A plug-in card's steel bracket ends in a tab that is screwed to a shelf outside a server's rear panel. To lift the tab in and out, the panel has a window beside the shelf. I need one piece that holds the tab down and closes that window against fingers and radio noise.

Take the screw's axis as z = 0, the tab's free face as x = 0 with the shelf on the +x side, and the panel's outer face as y = 0, with y pointing away from the case.

- Screw: M3 along x at y 5.35, head 5.7 across, thread in the shelf.
- Tab: z -15.2 to +3.2, y up to 9.6.
- Window: x -19.2 to +2.8, z -17.2 to +6.3. Beyond x = 0 the shelf, z -15.7 to +4.8, and the tab fill it but for a small gap at each end. The panel is painted.

The user removes it with a 2 mm hexagon key, perhaps twice in its life. Quantity: 10,000 a year.

The two jobs lie at right angles: one face presses on the tab, the other covers the panel. So it is an angle, held by the card's own screw with no extra fastener.

I stamp it from 1 mm galvanised steel. Bare zinc makes contact with the tab, so it stays unpainted.

The leg on the tab is 10 mm deep and has a 3.4 mm hole. With a 0.5 mm inside bend, and the other leg 0.7 mm off the panel, the flat begins 2.2 mm from the panel, so the screw head, which starts at 2.5 mm, sits clear of the bend. A 1 mm bend would end at 2.7 mm, under the head. At 28.5 mm wide, the leg covers the whole tab.

The other leg stands 0.7 mm off the panel, on conductive foam, and reaches to x = -22. It overlaps the window by 2.8 mm at that end and by 2.5 mm above and below. The gaps at the shelf's ends stay open, but at about 4 mm long (2.8 + 1.5 under the bend) they are too small for a finger.

The foam is there for the radio noise. The panel under this leg is painted, so a leg laid straight on it would meet metal only at the tab and screw, and leave a slit about 62 mm long (19.2 + 23.5 + 19.2) round the other three sides. A leg bent to spring against the panel would touch only at its free end. So a U of conductive foam, 4 mm wide and 1.5 mm thick with conductive adhesive, runs along this leg's three free edges, and the 0.7 mm gap squeezes it. I ask the panel's designer to mask a band 4 mm wide from the paint along those three sides of the window, so that the foam meets bare metal over its whole overlap. Until the panel has that band, the foam lies on paint and the window isn't shut against radio noise.

The screw pulls along x and so doesn't itself press this leg down. But the play in its hole lets the foam lift the leg by only 0.2 mm. If the bend is also 1° too tight, the free end stands another 0.4 mm higher (22 x tan 1°). The gap there is then 1.3 mm, and the foam still touches.

The user handles it, so the free corners have a radius of 1.5 mm and the piece is tumbled to take off the burr. The foam is stuck on afterwards.

CAD program (FreeCAD, mm):

```python
"""Slot cover. Clamps the bracket's tab and shuts the window beside it.

Drawn where it sits in the server: the brief's datum lies at x 67.2, y 329, z 240.21, and the axes point the same way.
"""

import math

import FreeCAD as App
import Part
from FreeCAD import Vector

T, BEND = 1, 0.5  # sheet thickness and inside radius
GAP = 0.7  # between leg and panel; it squeezes 1.5 mm conductive foam along the leg's three free edges
KNEE = T + BEND
REAR = 328
CLEAR = 3.4
BOARD_X = 132
SLOT_Z = 231
BLANK_W = 18.42
BLANK_T = 0.8
BLANK_X = BOARD_X - 64
BLANK_HOLE = REAR + 6.35
SLOT_SCREW = SLOT_Z + BLANK_W / 2
HATCH_L, HATCH_W, HATCH_Z = 22, 23.5, SLOT_Z + 3.75  # window in which a card's tab is lifted

seat, width = BLANK_X - BLANK_T, HATCH_W + 5

# the bent sheet, drawn in x and y
a = Vector(-(HATCH_L - KNEE), 0, 0)
b = Vector(0, 0, 0)
c = Vector(KNEE, KNEE, 0)
d = Vector(KNEE, 10, 0)
e = Vector(BEND, 10, 0)
f = Vector(BEND, KNEE, 0)
g = Vector(0, T, 0)
h = Vector(-(HATCH_L - KNEE), T, 0)
s = math.sqrt(0.5)
outer_mid = Vector(KNEE * s, KNEE - KNEE * s, 0)
inner_mid = Vector(BEND * s, KNEE - BEND * s, 0)
profile = Part.Wire([
    Part.LineSegment(a, b).toShape(),
    Part.Arc(b, outer_mid, c).toShape(),
    Part.LineSegment(c, d).toShape(),
    Part.LineSegment(d, e).toShape(),
    Part.LineSegment(e, f).toShape(),
    Part.Arc(f, inner_mid, g).toShape(),
    Part.LineSegment(g, h).toShape(),
    Part.LineSegment(h, a).toShape(),
])
profile.translate(Vector(seat - KNEE, REAR + T + GAP, HATCH_Z - width / 2))
cover = Part.Face(profile).extrude(Vector(0, 0, width))

# rounded corners at both free ends
corners = [edge for edge in cover.Edges if abs(edge.Length - T) < 1e-4]  # only these are as long as the sheet is thick
cover = cover.makeFillet(1.5, corners)

# screw hole
screw_hole = Part.makeCylinder(CLEAR / 2, 4 * T, Vector(seat - 2 * T, BLANK_HOLE, SLOT_SCREW), Vector(1, 0, 0))

result = cover.cut(screw_hole)
Part.show(result)
```
